Five lead-acid batteries of 5.6 kg stand side by side in the control box of a tracked machine, and one piece must hold them all down. Each is 78 mm wide along the row, 182 mm long and 170 mm high. From the middle of the row their centres lie at -212, -99, -21, 99 and 212 mm. Two M8 bolts rise through the gaps at -150 and 150 mm, midway along the batteries' length; a 3 mm rubber pad lies between batteries and clamp. The poles stand 79 mm ahead of the bolts' line and must stay clear. Reckon with bumps that lift the batteries with three times their weight. 400 sets a year.

The clamp is a beam on two bolts, with a battery beyond each bolt and three between. I fold it as a shallow channel from 2 mm DC01: a flat 30 mm base for the rubber pad, and two edges turned up 16 mm for stiffness. Folded upward, they keep sharp metal away from the battery cases. The blank is cut by laser with two 9 mm holes, and the channel is powder coated.

It is 484 mm long. That reaches 30 mm past the centres of the outer batteries, so it bears on most of their width. At 30 mm wide it stays far behind the poles.

Each outer battery pulls 62 mm beyond its bolt. At three times its weight, 165 N, that is 10 N m. The channel, with its rounded bends, has about 229 mm³ at the bolt hole, so the stress is 45 MPa. A flat 30 × 2 mm strip has only 20 mm³ and would bend.

CAD program (FreeCAD, mm):

```python
"""Battery clamp."""

import FreeCAD as App
import Part
from FreeCAD import Vector

SIDES = (-1, 1)  # left, right
CLEAR = {3: 3.4, 4: 4.5, 5: 5.5, 6: 6.6, 8: 9, 10: 11, 12: 13.5, 20: 21}  # clearance holes, ISO 273
BOX_T = 2
BOX_FEET = [(x, s * 150) for x in (-222, -180) for s in SIDES]
BATTERY_X = -252
BATTERY_YS = (-212, -99, -21, 99, 212)
CLAMP_W = 30
CLAMP_OVER = 30


def rounded_box(width, start, end, bottom, top, r):
    """A box along y, centred on x = 0, with its two long bottom edges rounded."""
    box = Part.makeBox(width, end - start, top - bottom, Vector(-width / 2, start, bottom))
    edges = [e for e in box.Edges
             if abs(e.CenterOfMass.z - bottom) < 1e-6 and abs(abs(e.CenterOfMass.x) - width / 2) < 1e-6]
    return box.makeFillet(r, edges)


CLAMP_BOLTS = [(BATTERY_X, s * BOX_FEET[1][1]) for s in SIDES]
CLAMP_HOLES = [(0, y) for _, y in CLAMP_BOLTS]

start, end = BATTERY_YS[0] - CLAMP_OVER, BATTERY_YS[-1] + CLAMP_OVER
clamp = rounded_box(CLAMP_W, start, end, 0, 16, 2 * BOX_T)
clamp = clamp.cut(rounded_box(CLAMP_W - 2 * BOX_T, start - 1, end + 1, BOX_T, 17, BOX_T))
for x, y in CLAMP_HOLES:
    clamp = clamp.cut(Part.makeCylinder(CLEAR[8] / 2, BOX_T + 2, Vector(x, y, -1)))

result = clamp.removeSplitter()
Part.show(result)
```
